The lifting blade of our wooden toy bulldozer hangs on two arms, and this piece is their hinge. From the toy's centreline: the cab reaches 11 mm to each side and has a 6.5 mm bore right across. Each arm runs from 11.5 to 19.5 mm out, with a 6 mm hole through it. The arms have to be fixed to this piece and swing with it, while it turns freely in the cab.

Its ends show on the arms' outer faces, so nothing may stick out for a child to catch. With 90 N on the blade's lower edge and the blade against its stop, each arm bears on this piece with up to 90 N. The cab can shift sideways until it touches one arm. The toy lives indoors, in dry and damp rooms. 10,000 a year.

A plain length of beech dowel rod is enough: 5.9 mm in diameter and 39 mm long, flush with both arms. It has 0.6 mm of play in the cab's bore and 0.1 mm in the arms' holes for glue. The arms trap it, so it needs no head or shoulder.

Sixteen grooves, 0.25 mm deep, run along the rod. They carry glue into the arms' close-fitting holes.

The worst bending comes with the cab against one arm. The lever on the other side is then 1 mm of gap plus half the arm, 5 mm. On the 5.4 mm core, 90 × 5 / 15.5 mm³ = 29 MPa, which beech bears easily along the grain. Fluted rod is bought in, cut to length and tumbled to ease the ends.

CAD program (CadQuery, mm):

```python
"""Pivot dowel. Origin: the centre; axis z."""

import cadquery as cq

GLUE_PLAY = 0.1  # dowel rod comes sanded under its nominal size, which leaves the glue line
DOWEL_HOLE = 6  # glued seat for 6 mm dowel rod
DOWEL_D = DOWEL_HOLE - GLUE_PLAY
FLUTES, FLUTE_R = 16, 0.25  # glue grooves along the pivot dowel
CAB_W = 22
ARM_T = 8
ARM_GAP = 0.5  # to the cab's side
PIVOT_L = CAB_W + 2 * (ARM_GAP + ARM_T)

flutes = (
    cq.Workplane("XY")
    .polarArray(DOWEL_D / 2, 0, 360, FLUTES)
    .circle(FLUTE_R)
    .extrude(PIVOT_L / 2, both=True)
)
rod = cq.Workplane("XY").cylinder(PIVOT_L, DOWEL_D / 2).cut(flutes)

result = rod
```
